- Gives a bolted cross member its anchorage on the inside of a tall column's side, which is 2 mm stainless sheet. Cross members keep the two sides apart.
- Datum: the cross member's axis where it meets the side.
- Cross member: ends in a flange 45 wide, 85 high and 4 thick. Two M8 bolts, 12 long under the head, pass through it 31 above and 31 below the axis. The member's length is cut to suit this part.
- The bolts go in from inside the column. The outside of the side must stay smooth and unpierced.
- Load: chiefly pushes on the sides while the machine is rolled about
- Dry food plant, with buckets passing nearby
- Needed: 800 a year

A thread cut in 2 mm sheet would hold only 1.6 turns of M8, and a nut outside would spoil the smooth face. The thread therefore goes into a separate block that is welded to the sheet.

I cut it from 10 mm stainless 304, the same metal as the side, so that the two weld readily. The bolt is 12 long and the flange takes 4, so 8 mm of thread is engaged. The other 2 mm keep the bolt's tip off the sheet.

The pad is 85 high, like the flange, and carries two M8 threads 62 apart. It is only 20 wide, which still leaves 6 mm of metal on each side of a thread. The flange is wider and overhangs it by 12.5 mm on both sides. The laser cuts the outline and the core holes, and tapping finishes the part.

The model, in CadQuery:

```python
"""Spacer pad."""

import cadquery as cq

SPLICE = (310, 80, 4)
SPLICE_BAR = (310, 20, 10)
SPACER_FLANGE, SPACER_BOLTS = (45, 85, SPLICE[2]), 62


def pair(pitch, across=False):
    return [(0, s * pitch / 2) if across else (s * pitch / 2, 0) for s in (-1, 1)]


length = SPLICE_BAR[1]
width = SPACER_FLANGE[1]
t = SPLICE_BAR[2]
holes = pair(SPACER_BOLTS, across=True)
d = 8
corner = 3

result = (
    cq.Workplane("XY")
    .box(length, width, t, centered=(True, True, False))
    .edges("|Z")
    .fillet(corner)
    .pushPoints(holes)
    .circle(d / 2)
    .cutThruAll()
)
```
